A fitter sets a pump's vacuum by turning a brass sleeve 3.5 turns with the fingers; it rises 1 mm a turn. Design the part he holds. Heights are from the regulator's sealing face, at the lowest setting.

- Sleeve: 17 mm in diameter, knurled, from 26 to 33 mm. The part must turn and rise with it.
- A spring cup, 8.3 mm across, stands in the sleeve and reaches 34 mm.
- Below the sleeve is a fixed 17 mm neck. A greased O-ring on it, 18 mm outside when free, sits at 22.5 mm. It must rub inside the part with 0.1 to 0.2 mm of squeeze at every setting, so that vibration can't shift it.
- Four 4 mm air holes in the neck, at 9.5 mm, need shelter from above and free air. A fixed ring, 22.5 mm across, lies below them with its top at 6.2 mm.
- Room: 24 mm in diameter, 58 mm high.
- Splashes, dust, metal up to about 105 °C by estimate.
- 10,000 a year.

One moulding does three jobs here: grip, brake drum and rain hood. PA6 is elastic enough to be pressed on the knurl. The bore there averages 16.8 mm, so it stretches by 0.2 / 16.8 = 1.2%, and a ledge stops it on the sleeve's end.

- **Brake.** Where the O-ring rubs, the bore has only about 0.6° of draft. Over the 3.5 mm of travel the squeeze changes from about 0.16 to 0.13 mm, so the drag stays nearly even.
- **Skirt.** It reaches down to 7.5 mm and widens to 19.9 mm at its mouth. The gap above the fixed ring is π × 19.9 × 1.3 = 81 mm², more than the 50 mm² of the four holes.
- **Top.** The inside ends at 34.8 mm, 0.8 mm above the spring cup. The wall over it is 1.8 mm.
- **Grip.** The outside is 23 mm across, within the 24 mm allowed, with 54 ribs about 0.4 mm deep for the fingers.

PA6 at the estimated 105 °C needs a heat run.

CAD program (FreeCAD, mm):

```python
"""Knob."""

import math
import FreeCAD as App
import Part
from FreeCAD import Vector

PLASTIC_GRIP = 0.2  # interference of a moulded hub
KNOB_D, KNOB_TOP_D, KNOB_Z, KNOB_H, KNOB_RIBS = 23, 20, 7.5, 29.5, 54
KNOB_DISH_D, KNOB_DISH = 18, 0.4
NECK_TOP = 26
AIR_HOLE_Z = 9.5
BRAKE_D = 15
BRAKE_CORD = 1.5
BRAKE_Z = 21.5
BRAKE_SQUEEZE = 0.15
SLEEVE_TOP = 33
SLEEVE_D = 17


def on_circle(radius, angle, z):
    return Vector(radius * math.cos(math.radians(angle)), radius * math.sin(math.radians(angle)), z)


def turn(*profile):
    """Revolves (radius, z) points about z; a third number rounds that corner."""
    points = [Vector(p[0], 0, p[1]) for p in profile]
    half = Part.Face(Part.makePolygon(points + points[:1]))
    solid = half.revolve(Vector(0, 0, 0), Vector(0, 0, 1), 360)
    for r, z, corner in (p for p in profile if len(p) == 3):
        edges = [e for e in solid.Edges if isinstance(e.Curve, Part.Circle)
                 and abs(e.Curve.Radius - r) < 1e-4 and abs(e.Curve.Center.z - z) < 1e-4]
        solid = solid.makeFillet(corner, edges)
    return solid


top, grip = KNOB_Z + KNOB_H, (SLEEVE_D - PLASTIC_GRIP) / 2  # pressed on the sleeve's knurl
brake, ceiling = BRAKE_D / 2 + BRAKE_CORD - BRAKE_SQUEEZE, top - KNOB_DISH - 1.8

sections = []
for d, z in ((KNOB_D, KNOB_Z), (KNOB_D - 0.6, top - 5), (KNOB_D - 1.4, top - 2), (KNOB_TOP_D, top)):
    points = [on_circle(d / 2 * (1 - 0.035 * (i % 2)), 180 / KNOB_RIBS * i, z) for i in range(2 * KNOB_RIBS)]
    sections.append(Part.makePolygon(points + points[:1]))
knob = Part.makeLoft(sections, True, True)

bore = turn((0, KNOB_Z), (brake + 1.1, KNOB_Z), (brake + 0.8, AIR_HOLE_Z + 2), (brake + 0.05, BRAKE_Z - 5), (brake - 0.04, NECK_TOP - 0.5),
            (grip + 0.04, NECK_TOP + 0.5), (grip - 0.04, SLEEVE_TOP), (grip - 1, SLEEVE_TOP), (grip - 1.3, ceiling, 1), (0, ceiling))
dish = Part.makeCylinder(KNOB_DISH_D / 2, KNOB_DISH, Vector(0, 0, top - KNOB_DISH))

result = knob.cut(bore).cut(dish)
Part.show(result)
```
